This is the left upright of a cradle that carries three pumps over two heat exchangers. Datum: its inner plane x = 0, positive outward; y from the cabinet's front; z from the drip tray's floor.

The underside of the pump deck is at z = 711.7. Lips hang from the deck's front and rear edges and leave y = 155 to 665 free. Two 38.1 mm square tubes run under the deck, across and beyond this upright, at y = 232 and 457. Two cross beams, 100 high, butt on the inner plane at z = 60 and 600, with their backs at y = 179.2. An exchanger's jacket lies 4 mm inside the plane, and a leak cord 77 mm outside it.

M10 threads wait under the tray at x = 28, y = 250 and 570, give or take a millimetre. The load is 1.1 kN downward. The tray may be wet. 600 a year.

With 4 mm to the jacket, nothing can project inward, so the upright is a flat sheet with its only fold, a 50 mm foot, turned outward over the bolts.

Buckling settles the thickness. A 3.04 mm sheet, 501 wide and 712 high, has a critical load of π² x 210000 x 1173/712² = 4.8 kN, over four times the load. At 2 mm it would be 1.4 kN, too close to 1.1.

Two notches at the top, 38.5 wide and 38.1 deep, let the deck's tubes pass through and be welded on both sides. The foot has two 13 mm holes, which take up the scatter under flanged M10 heads. It is mild steel, laser-cut, bent once, welded into the cradle and powder coated against the wet.

The part in OpenSCAD (millimetres):

```openscad
/*
Left cradle side.

x and z are as in the brief. y = 0 is the middle of the sheet, 410 behind the cabinet's front, and +y points to the front.
*/

$fn = 96;

SKIN = 1.52;
PLATE = 3.04;
HEAVY = 4.76;
TUBE = 38.1;
PLAY_10 = 13;  // M10: hole under a flanged head, wide enough to take up the scatter of the weldments
Z_BASE = 150;
Z_FLOOR = Z_BASE + SKIN;
Z_PUMP = 1005;
PUMP_FOOT = 132;
SHIM_T = 5;
CRADLE_W = 566;
CRADLE_Y = 410;
CRADLE_D = 520;
CRADLE_FOOT = 50;
CRADLE_BOLT_X = CRADLE_W / 2 + 28;
CRADLE_BOLT_Y = [250, 570];
Z_PUMP_DECK = Z_PUMP - PUMP_FOOT - SHIM_T;
DECK_RAIL_Y = [232, 457];

side = -1;

top = Z_PUMP_DECK - HEAVY - Z_FLOOR;
notch = TUBE / 2 + 0.2;

eps = 0.01;

function arc(c, r, from, to, n = $fn / 4) =
    [for (i = [0 : n]) let (a = from + (to - from) * i / n) c + r * [cos(a), sin(a)]];

// Bent sheet, with an inside radius of its thickness
module sheet() {
    bend = [2 * PLATE, 2 * PLATE];
    rotate([90, 0, 0])
        linear_extrude(CRADLE_D - 4 * HEAVY, center = true)
            polygon(concat(
                [[0, top]],
                arc(bend, 2 * PLATE, 180, 270),
                [[CRADLE_FOOT, 0], [CRADLE_FOOT, PLATE]],
                arc(bend, PLATE, 270, 180),
                [[PLATE, top]]
            ));
}

// Bolt holes in the foot
module bolt_holes() {
    for (y = CRADLE_BOLT_Y)
        translate([CRADLE_BOLT_X - CRADLE_W / 2, side * (y - CRADLE_Y), -eps])
            cylinder(d = PLAY_10, h = PLATE + 2 * eps);
}

// Notches for the deck rails
module rail_notches() {
    for (y = DECK_RAIL_Y)
        translate([-eps, side * (y - CRADLE_Y) - notch, top - TUBE])
            cube([PLATE + 2 * eps, 2 * notch, TUBE + eps]);
}

difference() {
    sheet();
    bolt_holes();
    rail_notches();
}
```
